- Holds the lower end of a removable upright post, against which two mesh guards latch inside a steel kiosk.
- Datum: top of the sill channel's flange, at its inner edge, on the post's centre line. The flange is mild steel, 60 mm wide and 6 mm thick, and runs outward from that edge.
- Post: box tube 80 wide × 20 deep, 3 mm wall. Its front face lies in the plane of the flange's inner edge.
- The tube has two clearance holes for M6 at x = ±20 mm, 18 mm above the flange. Screws of 12 mm length come from inside the room and pass the 3 mm wall.
- Load: 400 N level pull at the screws, when someone pushes on the guards.
- Indoors behind doors, some damp. 300 needed yearly.

The post has to come out from the room side, so the thread belongs in this part and no loose nut is needed in front.

A plain block of S235, 80 × 32 × 8 mm, does it. It is laser-cut, tapped, welded upright on the flange and painted with the frame. Its back face lies flush with the flange's edge, so the tube bears flat on it.

The screws leave 9 mm beyond the tube's wall, so 8 mm of thickness uses nearly all of their thread. The 80 mm width matches the tube and gives a long weld. Two M6 holes sit at ±20 mm, 18 mm up, with 14 mm of steel above their centres.

The 400 N pull at 18 mm height bends the foot with 7.2 N·m. On a section 80 × 8 mm that is about 8 MPa.

The model, in FreeCAD:

```python
"""Mullion foot."""

import FreeCAD as App
import Part
from FreeCAD import Vector


def span(size, middle=0):
    return middle - size / 2, middle + size / 2


def grid(us, vs):
    return [(u, v) for u in us for v in vs]


def shifted(spots, u, v):
    return [(a + u, b + v) for a, b in spots]


TOP = 2220
BASE_H = 140
POST = 60
MULLION, MULLION_FOOT_T = (80, 20, 3, 4), 8
MULLION_BOLTS = grid(span(40), (BASE_H + 18, TOP - POST / 2))

foot = Part.makeBox(MULLION[0], MULLION_FOOT_T, 32, Vector(-MULLION[0] / 2, -MULLION_FOOT_T, 0))
holes = [
    Part.makeCylinder(6 / 2, MULLION_FOOT_T + 2, Vector(x, -MULLION_FOOT_T - 1, z), Vector(0, 1, 0))
    for x, z in shifted(MULLION_BOLTS[::2], 0, -BASE_H)
]

result = foot.cut(holes)
Part.show(result)
```
